Beside a hot soldering tip, a thin needle brings the solder wire to the joint. This part holds the needle's holder, a round tube 4.96 mm in diameter and 32 mm long, on a fixed rod, and the setter must be able to change both the needle's slope and its reach. The datum is an M3 thread that stands square to a flat on the rod: the holder swings about this thread, with its own axis parallel to the flat, 4 mm above it, and 6.5 mm to the side of the thread. A jammed wire can push along the holder with 91 N. Heat and flux from the tip reach the part, and 300 are needed yearly.

Two settings need two locks that do not disturb each other. One M3 screw passes through a 3.4 mm hole into the rod and clamps the block to the flat, at any slope. The holder slides in a 5 mm bore across the block, and a set screw from the end fixes its reach.

The block is 8 mm thick, which puts the bore in the middle, 4 mm above the flat, with 1.5 mm of wall on either side. Between bore and screw hole 2.3 mm remain. The end wall is 4.5 mm thick, nine turns of thread for the set screw.

The whole piece is 17.5 x 9 x 8 mm, milled from 6061 and anodised. A plastic clamp would creep in the heat of the iron.

A jammed wire makes 91 N × 6.5 mm = 0.59 N m about the clamping screw. Only friction on the flat resists it, so that grip is to be tested.

The model, in build123d:

```python
"""Needle clamp. The origin is in the middle of the bore, and z runs along the holder. The rod's M3 thread lies at x = 6.5, along y, and the rod's flat bears on the face y = 4."""

from build123d import *

CLEARANCE = {2: 2.4, 3: 3.4, 4: 4.5, 5: 5.5, 6: 6.6, 8: 9}
LEAD_IN = 0.4
UP = (0, 0, 1)
FORE = (0, -1, 0)
AFT = (0, 1, 0)
LEFT = (-1, 0, 0)
RIGHT = (1, 0, 0)
NEEDLE_SIDE = 6
NEEDLE_DROP = 6.5


def facing(way, points):
    return [Location(Plane(origin=p, z_dir=way)) for p in points]


def top(z, spots):
    return facing(UP, [(x, y, z) for x, y in spots])


def front(y, spots):
    return facing(FORE, [(x, y, z) for x, z in spots])


def left(x, spots):
    return facing(LEFT, [(x, y, z) for y, z in spots])


def outline(*corners):
    """A polygon; a third number is that corner's radius."""
    with BuildSketch() as flat:
        Polygon(*[c[:2] for c in corners], align=None)
        for u, v, radius in (c for c in corners if len(c) > 2):
            fillet(flat.vertices().sort_by_distance((u, v, 0))[0], radius)
    return flat.sketch


def rectangle(u0, u1, v0, v1, radius=0):
    r = (radius,) if radius else ()
    return outline((u0, v0, *r), (u1, v0, *r), (u1, v1, *r), (u0, v1, *r))


def slab(axis, sketch, start, end, mode=Mode.ADD):
    """Extrudes a sketch along x (drawn in y, z), y (drawn in x, z) or z (drawn in x, y)."""
    plane, way = {"x": (Plane.YZ.offset(start), RIGHT), "y": (Plane.XZ.offset(-start), AFT), "z": (Plane.XY.offset(start), UP)}[axis]
    extrude((plane.location * sketch).faces(), amount=end - start, dir=way, mode=mode)


def turned(*profile):
    """A solid of revolution about z from (diameter, z) points."""
    with BuildPart() as solid:
        with BuildSketch(Plane.XZ):
            Polygon(*[(d / 2, z) for d, z in profile], align=None)
        revolve(axis=Axis.Z)
    return solid.part


def sink(places, *profile):
    """Holes of this (diameter, depth) profile."""
    tool = turned((0, 0), *[(d, -depth) for d, depth in profile])
    with Locations(*places):
        add(tool, mode=Mode.SUBTRACT)


def drill(places, d, depth):
    sink(places, (d, 0), (d, depth), (0, depth))


def clear(places, m, depth):
    drill(places, CLEARANCE[m], depth)


def tap_through(places, m, depth):
    drill(places, m, depth)


def seat(places, d, depth):
    """A reamed or bored hole with its lead-in."""
    sink(places, (d + 2 * LEAD_IN, 0), (d, LEAD_IN), (d, depth), (0, depth))


half = NEEDLE_SIDE - 2
with BuildPart() as clamp:
    slab("y", rectangle(-7, NEEDLE_DROP + 4, -4.5, 4.5, 1.5), -half, half)
    seat(top(4.5, [(0, 0)]), 5, 9)
    clear(front(-half, [(NEEDLE_DROP, 0)]), 3, 2 * half)
    tap_through(left(-7, [(0, 0)]), 3, 7)

result = clamp.part
```
